- Shaft of a vertical 4 kW motor at 1,450 rpm: 26.3 N m rated, 52.6 N m peak.
- Datum: underside of the lower bearing, heights upward.
- Pinion: 20 mm bore, from −46 to −20 mm, with a 6 × 6 × 20 mm key. Peak tooth force is 2.7 kN across the shaft at its middle, and 0.68 kN along the shaft at a radius of 20.7 mm. It must be held against thrust both ways.
- Lip seal for a 32 mm shaft, from −15 to −8 mm.
- Lower bearing: 6307, 35 mm bore, 0 to 21 mm.
- Laminated rotor: 38 mm bore, 111 to 276 mm, fitted hot from above.
- Upper bearing: 6205, 25 mm bore, 315 to 330 mm.
- The gap around the rotor is 0.4 mm, so the seats must run true.
- Oil at the pinion, dry above the seal. 40 a year.

Everything must slide on from one end or the other, so the shaft is thickest between lower bearing and rotor, at 44 mm, and steps down both ways. That collar stops the lower bearing on one side and the laminated rotor on the other.

C45 is strong enough. At the step above the pinion, 2.7 kN at 13 mm makes 35 N m, and the thrust of 0.68 kN at 20.7 mm makes 14 N m. Even if both bend the 20 mm section the same way, that is 63 MPa at the peak. The torque of 52.6 N m adds 33 MPa of shear, which makes an equivalent stress of 85 MPa; C45 yields at about 300 MPa. The shaft is turned, then ground between centres, so that all seats run true to each other. The upper end has a 60° cone, 5.8 mm wide at its mouth. In the lower end the M6 thread would cut such a cone away, so there it is 9.6 mm wide. It takes the first 3.1 mm of the 14 mm thread and leaves 10.9 mm for the screw.

The seal runs on its own 32 mm length. The 35 mm bearing passes over it without touching, and a 20° cone leads the seal's lip on. Untreated C45, at about 200 HB, is too soft for the lip, which would wear a groove and let oil into the motor. So this length is induction-hardened to at least 45 HRC after turning, and then plunge-ground.

The rotor's seat is 0.06 mm oversize for its shrink fit. The lower end stops 1 mm short of the pinion's face and has an M6 thread, so a washer and screw clamp the pinion against the step.

CAD program (CadQuery, mm):

```python
"""Motor shaft. The brief's datum, the underside of the lower bearing, lies at z = 279 here."""

import math
import cadquery as cq


def tan(a):
    return math.tan(math.radians(a))


PITCH = {3: 0.5, 4: 0.7, 5: 0.8, 6: 1, 8: 1.25, 10: 1.5, 12: 1.75, 16: 2, 20: 2.5, 24: 3}
CORE = {3: 2.5, 4: 3.3, 5: 4.2, 6: 5, 8: 6.8, 10: 8.5, 12: 10.2, 16: 14, 20: 17.5, 24: 21}
POINT = 140  # drill point
SEAL_LEAD = 20
CENTRE_HOLE = 5
THREAD_CENTRE_D = 9.6  # mouth of the centre in the lower end, which must stay round the M6 thread
PRESS = 0.02
CAGE_SHRINK = 0.06
MOTOR_PINION = dict(module=2, teeth=20, hand=-1, z=233, width=26)


def top_of(gear):
    return gear["z"] + gear["width"]


B_6307 = (35, 80, 21)
B_6205 = (25, 52, 15)
MOTOR_LOW, MOTOR_HIGH = 279, 594
MOTOR_SEAL = (32, 52, 7)  # its track is induction-hardened to at least 45 HRC, then plunge-ground
MOTOR_KEY, MOTOR_KEY_Z = (6, 6, 20, 3.5), 246.5
PINION_SEAT = 20
CAGE_SEAT = 38
PINION_M = 6
STATOR_L = 165
STATOR_Z = 390


def motor_journal(bearing):
    """k5."""
    return bearing[0] + 0.008


PINION_THREAD = 14
LEAD = 0.5  # lead-in at the outer corners
BOTTOM = MOTOR_PINION["z"] + 1
TOP = MOTOR_HIGH + B_6205[2] - 0.5


def turned(points):
    """A solid of revolution about z, from its (radius, z) outline."""
    return cq.Workplane("XZ").polyline(points).close().revolve(360, (0, 0, 0), (0, 1, 0))


def drill_depth(m, depth):
    return depth + 2 * PITCH[m]


def tapped(m, depth):
    """A blind thread, down from z = 0, with its drilled end."""
    r, deep = CORE[m] / 2, drill_depth(m, depth)
    return turned([(0, 0), (m / 2, 0), (m / 2, -depth), (r, -depth), (r, -deep), (0, -deep - r / tan(POINT / 2))])


def shaft_keyway(d, key, z):
    return (
        cq.Workplane("YZ", origin=(d / 2 - key[3], 0, z))
        .slot2D(key[2], key[0], 90)
        .extrude(key[3] + 0.5)
    )


def centre(d, z, up=1):
    """60 degrees, for a shaft that is ground between centres."""
    return turned([(0, z), (d / 2, z), (0, z + up * d / 2 / tan(30))])


pinion_r = (PINION_SEAT + PRESS) / 2
seal_r = MOTOR_SEAL[0] / 2
low_r = motor_journal(B_6307) / 2
collar_r = 44 / 2
cage_r = (CAGE_SEAT + CAGE_SHRINK) / 2
neck_r = 31 / 2
high_r = motor_journal(B_6205) / 2

pinion_top = top_of(MOTOR_PINION)
low_top = MOTOR_LOW + B_6307[2]
stator_top = STATOR_Z + STATOR_L

shaft = turned([
    (0, BOTTOM),
    # pinion seat
    (pinion_r - LEAD, BOTTOM),
    (pinion_r, BOTTOM + LEAD),
    (pinion_r, pinion_top),
    # seal track
    (seal_r - 1.5, pinion_top),
    (seal_r, pinion_top + 1.5 / tan(SEAL_LEAD)),
    (seal_r, MOTOR_LOW - 1),
    # lower bearing
    (low_r - LEAD, MOTOR_LOW - 1),
    (low_r, MOTOR_LOW - 1 + LEAD),
    (low_r, low_top),
    # collar
    (collar_r - LEAD, low_top),
    (collar_r, low_top + LEAD),
    (collar_r, STATOR_Z - LEAD),
    (collar_r - LEAD, STATOR_Z),
    # cage seat
    (cage_r, STATOR_Z),
    (cage_r, stator_top - LEAD),
    (cage_r - LEAD, stator_top),
    # neck
    (neck_r, stator_top),
    (neck_r, MOTOR_HIGH - LEAD),
    (neck_r - LEAD, MOTOR_HIGH),
    # upper bearing
    (high_r, MOTOR_HIGH),
    (high_r, TOP - LEAD),
    (high_r - LEAD, TOP),
    (0, TOP),
])

result = (
    shaft
    .cut(centre(2 * CENTRE_HOLE * tan(30), TOP, up=-1))
    .cut(centre(THREAD_CENTRE_D, BOTTOM))
    .cut(shaft_keyway(PINION_SEAT, MOTOR_KEY, MOTOR_KEY_Z))
    .cut(tapped(PINION_M, PINION_THREAD).rotate((0, 0, 0), (1, 0, 0), 180).translate((0, 0, BOTTOM)))
)
```
